Turning this screw sets where a piston stops, and with it the end angle of a rotary table. It runs in an M5 thread 6.4 mm long in a plug. From the plug's outer face its tip must reach 6.94 mm inward for the full swing and 13.9 mm for none, while a 1.2 mm sealing washer and a 4 mm lock nut stay on it outside. The piston's flat nose presses on it with up to 110 N. A soft pad takes the blow first: a 2.1 mm pillar with a foot 2.85 mm across and 1 mm thick, 3.9 mm long in all, which must stand 0.4 mm proud and stay in place. The fitter turns the screw from outside with a hexagon key. 10,000 a year.

The washer and nut must slide over the outer end, so the bolt has no head: it is an M5 thread over its whole 23 mm. Screwed in fully, 9.1 mm remains outside, of which washer and nut take 5.2 mm. A 2.5 mm hexagon socket, 3 mm deep, turns it.

The tip has a seat 2.4 mm across and 3.5 mm deep, so the 3.9 mm pad stands 0.4 mm proud. An undercut of 2.8 mm at the floor, 1.1 mm high, holds the pad's foot.

Once the pad is flush, the piston lands on the steel rim between 2.4 and 4.0 mm. That is 8.0 mm², so 110 N gives 14 MPa, and the end position does not depend on rubber.

At 10,000 a year it is cold headed from 23MnB4 wire with socket and seat formed in, and the thread is rolled. Only the tip face and undercut are turned. Hardening and nickel plating follow.

CAD program (CadQuery, mm):

```python
"""Stop bolt. Its inner tip is z = 0."""

import math

import cadquery as cq

PORT_THREAD = 5  # the bolt's thread, M5 x 0.8
BOLT_L, BOLT_CHAMFER, BOLT_SOCKET, BOLT_SOCKET_DEPTH = 23, 0.5, 2.5, 3
PAD_SEAT_D, PAD_SEAT_DEPTH, UNDERCUT_D, UNDERCUT_W = 2.4, 3.5, 2.8, 1.1

bolt = (
    cq.Workplane("XY")
    .circle(PORT_THREAD / 2)
    .extrude(BOLT_L)
    .edges("%CIRCLE")
    .chamfer(BOLT_CHAMFER)
)

socket = (
    cq.Workplane("XY", origin=(0, 0, BOLT_L))
    .polygon(6, BOLT_SOCKET / math.cos(math.pi / 6))
    .extrude(-BOLT_SOCKET_DEPTH)
)
pad_seat = cq.Workplane("XY").circle(PAD_SEAT_D / 2).extrude(PAD_SEAT_DEPTH)
undercut = (
    cq.Workplane("XY", origin=(0, 0, PAD_SEAT_DEPTH))
    .circle(UNDERCUT_D / 2)
    .extrude(-UNDERCUT_W)
)

result = bolt.cut(socket).cut(pad_seat).cut(undercut)
```
